Compression springs hold a robot's safety bumper forward. Each end of a spring needs a piece that centres it and fixes it to its seat. Sizes are in mm, from the seat's face along the spring's axis.

- Spring: 30 outside, 25 inside, 2.5 wire; 53 N as fitted, 127 N when the bumper is pushed home.
- The two ends then come to 44 apart, and tilt by 17° to each other.
- Seat: a steel plate 4.76 thick with a 6.6 hole. An M6 × 16 button-head screw with a nylon patch comes through it from behind.
- A wall stands 19.8 from the axis.
- The spring is put in together with both its end pieces, from the side.
- Road water and salt reach it; it must not seize or rust.
- 1,200 pieces a year.

Brass C360 doesn't rust, and it turns quickly from bar, which suits a small round part.

The flange is 30 mm across, like the spring, so the whole end coil rests on it, and 4.8 mm remain to the wall. The neck is 24 mm in a 25 mm spring. Half a millimetre all round lets the spring slip on easily.

The neck is 8 mm long. Two of them take 16 of the 44 mm that are left at full travel, so they never meet.

With the 4 mm flange the piece is 12 mm long and threaded M6 right through. The screw reaches 16 − 4.8 = 11.2 mm into it: nearly the full thread, and nothing sticks out into the spring. Small chamfers on flange and neck help the spring on.

A smooth round piece couldn't be held while its screw is driven. The screw's nylon patch drags with about 1 N m, but friction under the spring's 53 N holds the flange with less than 0.3 N m, so the two would turn together. The flange therefore has a radial hole in the middle of its rim, 2.5 mm across and 6 mm deep, for a pin to hold it by. That leaves 0.75 mm of brass above and below the hole. The piece goes in with its hole away from the wall, on the side that the spring comes from. Held 60 mm from the axis, the pin needs 17 N; it must be hardened, as a mild steel one would bend.

The part in CadQuery (millimetres):

```python
"""Spring spigot. It centres an end of a bumper spring, and is screwed to its seat from behind."""

import cadquery as cq

SPIGOT_FLANGE, SPIGOT_NECK = (30, 4), (24, 8)  # diameter and length
PIN_HOLE = (2.5, 6)  # diameter and depth; a pin in the flange's rim holds the piece while its screw is driven


def flanged(hole, flange, neck):
    """A bush, from the diameter and length of its flange and its neck."""
    (wide, thick), (narrow, long) = flange, neck
    return (
        cq.Workplane("XY")
        .circle(wide / 2)
        .extrude(thick)
        .edges("%CIRCLE")
        .chamfer(0.5)
        .faces(">Z")
        .workplane()
        .circle(narrow / 2)
        .extrude(long)
        .faces(">Z")
        .edges()
        .chamfer(0.4)
        .faces(">Z")
        .workplane()
        .hole(hole)
    )


pin_hole = (
    cq.Workplane("XZ", origin=(0, SPIGOT_FLANGE[0] / 2, SPIGOT_FLANGE[1] / 2))
    .circle(PIN_HOLE[0] / 2)
    .extrude(PIN_HOLE[1], both=True)  # half of this cylinder lies outside the rim
)

piece = flanged(6, SPIGOT_FLANGE, SPIGOT_NECK).cut(pin_hole)

result = piece
```
